- Keeps stones and fingers away from the toothed ring on which an excavator's upper frame turns.
- Datum: slewing axis, at the underside of the upper frame's base plate. The guard turns with that plate.
- Toothed ring, standing still: 205 mm radius over the teeth, from 7 to 50 mm below the datum.
- A drive pinion meshes with the ring, its axis 242.5 mm from the datum. It has a guard of its own, 75 mm in outside radius.
- Load: knocks from stones and spoil.
- Mud, grease and water must be able to fall out.
- 600 a year.

A closed cover would pack with mud, so I use a plain band that is open at the bottom. It is a strip of 3 mm S355, 48 mm deep and about 1.2 m long, cut flat, rolled to a 215 mm inside radius and welded by its upper edge to the base plate.

The radius leaves 10 mm between band and teeth. The depth covers all but the lowest 2 mm of the ring.

The band can't run all the way round, because the pinion is in the way. I leave out 40 degrees, centred on the pinion. The ends then lie 84 mm from the pinion's axis, about 9 mm outside its own guard, so the two pieces can be welded on separately without touching.

The model, in FreeCAD:

```python
"""Ring guard. z runs up the slewing axis from the ground, 424 mm below the datum."""

import FreeCAD as App
import Part
from FreeCAD import Vector

P3 = 3.04
BASE_Z = 424
PINION_AT = 50
RING_GUARD = (215, PINION_AT, 40)


def gear_guard(radius, toward, gap):
    """A rolled band under the base plate, open on one side."""
    section = Part.Face(
        Part.makePolygon(
            [
                Vector(radius, 0, 376),
                Vector(radius, 0, BASE_Z),
                Vector(radius + P3, 0, BASE_Z),
                Vector(radius + P3, 0, 376),
                Vector(radius, 0, 376),
            ]
        )
    )
    band = section.revolve(Vector(0, 0, 0), Vector(0, 0, 1), 360 - gap)
    band.rotate(Vector(0, 0, 0), Vector(0, 0, 1), toward + gap / 2)
    return band


result = gear_guard(*RING_GUARD)
Part.show(result)
```
